This bar is the body of a trolley in a boom rail, and a spring balancer hangs from it. Heights are from the rail's underside, lengths from the vertical rope that carries 240 N. The rail has a 24 mm slot between lips 7 mm thick, under a channel 52 mm wide that reaches up to 41 mm. Wheels of 32 mm diameter run on the lips, on 12 mm axles pressed into the bar. The balancer's plate, about 105 N with all it carries, bolts to one side with three M8 screws, 30 mm below the datum and 15, 155 and 295 mm inboard. A cover bracket occupies the space from 6 mm outboard, 31 to 49 mm below. The rope's pulley turns under the bar, from 4 mm outboard to 68 mm inboard, and its rim reaches up to 47 mm below. Parked, a 5 mm steel tab on the bar's M5-tapped inboard end, 22.9 mm up, meets a magnet 470 mm inboard. An M8 x 16 spring plunger must rub on the channel's roof. The bar's outer end strikes a 16 mm buffer centred 31 mm up. Build 150 yearly.

One plate does everything: it runs in the channel, passes through the slot and hangs below. I mill it from 19.05 mm aluminium 6061, which leaves 2.5 mm a side in the slot, and anodise it black because paint would rub off.

The axle holes are 23 mm up, the 7 mm lip plus the wheel's 16 mm radius. One lies exactly over the rope, so the shield's weight goes straight into that pair of wheels. The other is 300 mm inboard.

A slim tail runs inboard above the lips, clearing them by 2 mm, and ends at 465 mm; the tab makes up the 470. The top is at 37 mm, which leaves 4 mm for the plunger's nose. At the outer end the lower corner is cut away to miss the cover bracket by 3 mm, while the upper part runs on 25 mm past the rope to meet the buffer. The underside is 45 mm below the datum, 2 mm clear of the pulley.

The model, in CadQuery:

```python
"""Trolley bar. x runs outboard, with the rope at x = 405; y runs up, with the rail's underside at y = 115."""

import cadquery as cq

PITCH = {3: 0.5, 4: 0.7, 5: 0.8, 6: 1, 8: 1.25, 10: 1.5, 12: 1.75, 16: 2, 20: 2.5, 22: 1.5}  # ISO threads, coarse but for M22
CORE = {3: 2.5, 4: 3.3, 5: 4.2, 6: 5, 8: 6.8, 10: 8.5, 12: 10.2, 16: 14, 20: 17.5, 22: 20.5}

RAIL_WALL = 7
CHANNEL_H = 34
DOCK_H = 31.75
DRUM_DROP = 115
BAR_T = 19.05
BAR_FROM, BAR_TO, BAR_BOLTS, WHEEL_R = 80, 430, [(x, 85) for x in (110, 250, 390)], 16
AXLES = [(x, DRUM_DROP + RAIL_WALL + WHEEL_R) for x in (105, 405)]
BAR_TAIL, BAR_TOP = BAR_FROM - 140, DRUM_DROP + RAIL_WALL + CHANNEL_H - 4  # the tail parks the trolley so far out that the shield clears the product's wheeled base
TAB = (BAR_TAIL, DRUM_DROP + RAIL_WALL + DOCK_H / 2, BAR_T / 2)
DRAG = (BAR_BOLTS[1][0], BAR_TOP, BAR_T / 2)  # 6 N of drag in the rail keep the trolley where it is left


def tap(plane, point, d, depth):
    """A blind thread, drilled three pitches deeper."""
    entry = cq.Workplane(plane, origin=point)
    core = entry.circle(CORE[d] / 2).extrude(depth + 3 * PITCH[d])
    return entry.circle(d / 2).extrude(depth, combine=False).union(core)


lips = DRUM_DROP + RAIL_WALL + 2
corners = [
    (BAR_FROM, 70, 4),
    (BAR_TO - 22, 70, 4),
    (BAR_TO - 22, 98, 6),
    (BAR_TO, 98, 3),
    (BAR_TO, BAR_TOP, 2),
    (BAR_TAIL, BAR_TOP, 2),
    (BAR_TAIL, lips, 2),
    (BAR_FROM, lips, 6),
]
bar = cq.Workplane("XY").polyline([c[:2] for c in corners]).close().extrude(BAR_T)
for x, y, radius in corners:
    bar = bar.edges(cq.selectors.NearestToPointSelector((x, y, BAR_T / 2))).fillet(radius)

bar = bar.faces(">Z").workplane(origin=(0, 0, 0)).pushPoints(AXLES).hole(12)
bar = bar.faces(">Z").workplane(origin=(0, 0, 0)).pushPoints(BAR_BOLTS).hole(8)

# both planes face into the bar
bar = bar.cut(tap("YZ", TAB, 5, 10))
bar = bar.cut(tap("XZ", DRAG, 8, 19))

result = bar
```
